Bracket for the microswitch that senses when a plasma torch touches the plate; 20 a year. The switch must be adjustable in height, so that the resting torch holder keeps its lever midway in its overtravel.

Datum: middle of the lower edge of the slide plate's front face; x right, z up.

- Slide plate: M3 threads at x 1 and 10, z 6.5.
- Switch: 20 x 10 x 6.4 mm, two M2 screws. In the middle setting they lie at x -18.6 and -9.1, z 11.9.
- Adjustment: 1.5 mm up and down.
- A 6 mm stop pin stands at x 20.5, z 7.
- A nylon cable clip is screwed under the slide plate's lower edge. It lies at x -27 to -17 with its top at z 0, and reaches 7 mm ahead of the front face.
- The torch holder moves 16 mm ahead of the slide plate; bracket, switch and screw heads must stay behind it.
- Load: a few newtons from the lever. Dust and vibration.

With 16 mm of depth and a 6.4 mm switch, a flat plate is enough. I cut it by laser from 4 mm S235, 42 x 18 mm, and zinc plate it. Plate, switch and M2 heads come to about 12.4 mm.

The adjustment is in the M3 holes: two upright slots, 3.4 mm wide with 3 mm between end centres, give 1.5 mm each way. A straight lower edge would lie on the cable clip in the middle setting already, and lose the whole downward 1.5 mm. So the lower edge is raised to z 2 from the left end to x -6; that leaves 0.5 mm over the clip in the lowest setting. The relief runs on past the clip because the switch's cable leaves it on the right, about 1 mm below z 0, where a full edge would come down on it. Two slots side by side don't keep the switch level while it is moved, so the plate's lower edge is set parallel to the slide plate's before the screws are tightened.

The M2 holes are tapped in the plate, because no nut could be held behind it. An M2 x 10 screw through the switch gets 3.6 mm of thread. The slots lie to the right of the switch, so a key reaches their screws with the switch in place. The right edge stops at x 16, 1.5 mm short of the stop pin.

The part in OpenSCAD (millimetres):

```openscad
// Switch plate. Its back lies on the slide plate at y = 0.

$fn = 96;
eps = 0.01;

PLATE = 4;
ADJUST = 3;
FRONT_Z = 835;
STRIKER_D = 5;
STRIKER_X = -21;
STRIKER_Z = 864;
SWITCH_HOLES = [-4.75, 4.75];
LEVER_HINGE = [-8.6, 7.6];
LEVER_L = 16;
LEVER_RISE = 3.4;
LEVER_SLOPE = 12.5;
LEVER_PRESS = 8.3;
LEVER_ROLLER = 4.8;
LEVER_ANGLE = LEVER_SLOPE - LEVER_PRESS;
ROLLER_ALONG = LEVER_HINGE[0] + LEVER_L * cos(LEVER_ANGLE) - LEVER_RISE * sin(LEVER_ANGLE);
ROLLER_OUT = LEVER_HINGE[1] + LEVER_L * sin(LEVER_ANGLE) + LEVER_RISE * cos(LEVER_ANGLE) + LEVER_ROLLER / 2;
FLOAT_SWITCH = [STRIKER_X + ROLLER_ALONG, STRIKER_Z - STRIKER_D / 2 - ROLLER_OUT];
SWITCH_PLATE_X = [-26, 16];
SWITCH_PLATE_H = 18;
SWITCH_SLOTS = [for (x = [1, 10]) [x, 841.5]];
SWITCH_RELIEF = [-6, 2];  // left of this x the lower edge is raised so far, over the cable clip and its cable
CORNER_R = 2;
SLOT_D = 3.4;  // clears M3
SWITCH_SCREW_D = 2;  // tapped


module outline() {
    difference() {
        translate([SWITCH_PLATE_X[0], 0])
            offset(r = CORNER_R) offset(delta = -CORNER_R)
                square([SWITCH_PLATE_X[1] - SWITCH_PLATE_X[0], SWITCH_PLATE_H]);
        translate([SWITCH_PLATE_X[0] - eps, -eps])
            square([SWITCH_RELIEF[0] - SWITCH_PLATE_X[0] + eps, SWITCH_RELIEF[1] + eps]);
    }
}


// An upright slot for adjustment.
module slot(d) {
    hull()
        for (s = [-1, 1])
            translate([0, s * ADJUST / 2]) circle(d = d);
}


rotate([90, 0, 0])
    linear_extrude(PLATE)
        difference() {
            outline();
            for (p = SWITCH_SLOTS)
                translate([p[0], p[1] - FRONT_Z]) slot(SLOT_D);
            for (u = SWITCH_HOLES)
                translate([FLOAT_SWITCH[0] + u, FLOAT_SWITCH[1] - FRONT_Z]) circle(d = SWITCH_SCREW_D);
        }
```
